Under a robot's deck, two lugs form a fork for a rocking wheel arm, and this piece ties them together at the front. Take the fork's middle and the deck's underside as datum. The outboard lug is 5 mm thick and starts 17.4 mm out; the inboard one is 12 mm thick and starts 17.4 mm in. Each has an ear 12 mm high, centred 16 mm below the deck, that points forward by 3.8 mm. The deck has slots of 12.2 x 4.2 mm at 24 mm inboard and 4 mm outboard, and ends 29 mm outboard. The arm's top lies 35.5 mm below the deck and rises by 4 mm as it rocks. The arm's pin lies 64 mm below the deck, and a second plate ties the lugs 84 mm behind this one. In a skid, the floor can push the arm's tyre sideways with about 160 N, 214 mm below the deck and 220 mm behind the pin. All is welded; 1,200 a year are needed.

Lugs that hang from the deck as plain plates are weak against a sideways push. A plate set across them takes that push in its own plane, so 4 mm of S235 is ample, laser-cut and flat. About the deck the push makes 160 x 214 = 34 N m. Its twist of 160 x 220 = 35 N m sets the two plates against each other with 420 N at the pin's height, which adds 420 x 64 = 27 N m. Even if this plate took all 61 N m alone, its weakest section, through the two slots, which leave 47 of its 64 mm (1,710 mm³), would see 36 N/mm², and S235 yields at 235.

Two slots, 5.2 and 12.2 mm wide, take the lugs' ears with 0.1 mm on each side. They set the fork's width, which the arm's play depends on, before any weld is laid. Two tabs on the top edge enter the deck's slots, so the brace needs no jig of its own.

It is 28 mm deep. The arm comes up to about 31 mm below the deck, which leaves about 3 mm. Lengthwise it runs from 8 mm beyond the inboard lug to 2 mm short of the deck's edge, so both slots stay closed. It is powder-coated with the frame.

The part in CadQuery (millimetres):

```python
"""Lug brace. X runs outboard from the robot's middle, Y up from the floor: the fork's middle is at X = 196, the deck's underside at Y = 214."""

import cadquery as cq

WALL = 3
SKIRT_X = 280
LEDGE_DEPTH = 52
THICK_SHEET = 2.5
THICK_PLATE = 4
DECK_Z = 214
DECK_X = SKIRT_X - LEDGE_DEPTH - WALL
TAB = 12
TAB_PLAY = 0.2
TUB_X = 92
TUB_FLANGE = 24
ARM_X = 196
SLEEVE_LENGTH = 30
BUSH_FLANGE = 2
LUG_T = 5
INNER_LUG_T = 12
SIDE_PLAY = 0.4
LUG_EAR_Z = 198
LUG_GAP = SLEEVE_LENGTH + 2 * (BUSH_FLANGE + SIDE_PLAY)
RIB_XS, RIB_Z, RIB_TABS = (TUB_X + TUB_FLANGE + 2, DECK_X - 2), 186, (172, 200)  # the second of RIB_XS is the brace's outer end, RIB_Z its lower edge, RIB_TABS the middles of its tabs


def tabbed(points, tabs):
    """A flat piece's outline, whose top edge runs from its last corner to its first, with tabs that go into the deck."""
    z = points[0][1]
    top = z + THICK_SHEET - TAB_PLAY
    return points + [corner for u in sorted(tabs, reverse=True) for corner in ((u + TAB / 2, z), (u + TAB / 2, top), (u - TAB / 2, top), (u - TAB / 2, z))]


inner, outer = ARM_X - LUG_GAP / 2 - INNER_LUG_T - 8, RIB_XS[1]
brace = (
    cq.Workplane("XY")
    .polyline(tabbed([(inner, DECK_Z), (inner, RIB_Z), (outer, RIB_Z), (outer, DECK_Z)], RIB_TABS))
    .close()
    .moveTo(ARM_X + (LUG_GAP + LUG_T) / 2, LUG_EAR_Z)
    .rect(LUG_T + TAB_PLAY, TAB + TAB_PLAY)
    .moveTo(ARM_X - (LUG_GAP + INNER_LUG_T) / 2, LUG_EAR_Z)
    .rect(INNER_LUG_T + TAB_PLAY, TAB + TAB_PLAY)
    .extrude(THICK_PLATE)
    .edges("|Z")
    .edges("<Y")
    .fillet(4)
)

result = brace
```
